A ladle arm's head has a toothed belt running inside, and its outer face needs a removable cover that keeps steam and splashes out. Measured from the middle of that face's lower edge, the face is 67 mm wide and 126 mm high with its upper corners rounded to 4 mm, the belt's opening is 45 mm wide and runs from the lower edge up to 122 mm, and M4 threads lie 26.5 mm to each side at heights of 33 and 113 mm. A pulley ends 3 mm behind the face, a flange closes off the space directly below the lower edge, nothing limits the cover outward, it carries only its own weight, and 30 are made a year.

The joint has to stay closed on a narrow land: 11 mm at each side and only 4 mm above the opening. Bare metal on metal would still let steam through, so the cap is bedded in food-grade sealant, on this land and along the flange, and bedded afresh each time it has been off. A thin sheet could bow between screws 80 mm apart, so I mill the cap from 6061 plate, 14 mm thick, and anodise it against steam and neutral cleaning agents. Strongly alkaline degreasers strip that layer, and must be kept off the head.

The inner face is flat, which keeps the 3 mm to the pulley. The outline follows the head's, with the same 4 mm upper corners and a straight lower edge along the flange.

The four M4 heads sit in counterbores 4.5 mm deep, with 9.5 mm of metal under them, so nothing stands out to catch food or a cloth. A 3 mm bevel breaks the outer edges. The price of the narrow land is that the 8 mm counterbores just reach this bevel.

The model, in build123d:

```python
"""Head cap. The origin lies on the inner face, 28 mm above the middle of its lower edge; y points up and z outward."""

from functools import cache
from build123d import *

X, Y, Z = Vector(1, 0, 0), Vector(0, 1, 0), Vector(0, 0, 1)
HANGING = (Align.CENTER, Align.CENTER, Align.MAX)
SIDES = (-1, 1)
CLEAR = {3: 3.4, 4: 4.5, 5: 5.5, 6: 6.6, 8: 9.0}
COUNTERBORE = {4: 8, 5: 10, 6: 11}
TURRET_W = 67
HEAD_Z = (-28, 98)
HEAD_CAP_T = 14
HEAD_CAP_BEVEL = 3
HEAD_CAP_SCREWS = [(y * 26.5, z) for y in SIDES for z in (5, 85)]


def on(x=0, y=0, z=0, up=Z, along=None):
    """A place whose z axis points along up."""
    return Plane((x, y, z), x_dir=along or (Y if abs(up.X) > 0.9 else X), z_dir=up).location


def block(xs, ys, zs, mode=Mode.ADD):
    with Locations((sum(xs) / 2, sum(ys) / 2, sum(zs) / 2)):
        Box(abs(xs[1] - xs[0]), abs(ys[1] - ys[0]), abs(zs[1] - zs[0]), mode=mode)


def drill(face, spots, d, depth, lead_in=0):
    """Holes that go in at a face, against its z axis."""
    with Locations(*[face * Pos(*spot) for spot in spots]):
        Cylinder(d / 2, depth, align=HANGING, mode=Mode.SUBTRACT)
        if lead_in:
            Cone(d / 2, d / 2 + lead_in, lead_in, align=HANGING, mode=Mode.SUBTRACT)


def counterbore(face, spots, m, depth):
    drill(face, spots, CLEAR[m], depth)
    drill(face, spots, COUNTERBORE[m], m + 0.5)


@cache
def make_head_cap():
    with BuildPart() as cap:
        block((-TURRET_W / 2, TURRET_W / 2), HEAD_Z, (0, HEAD_CAP_T))
        fillet(cap.edges().filter_by(Axis.Z).group_by(Axis.Y)[-1], 4)
        chamfer(cap.edges().group_by(Axis.Z)[-1], HEAD_CAP_BEVEL)
        counterbore(on(z=HEAD_CAP_T), HEAD_CAP_SCREWS, 4, HEAD_CAP_T)
    return cap.part


result = make_head_cap()
```
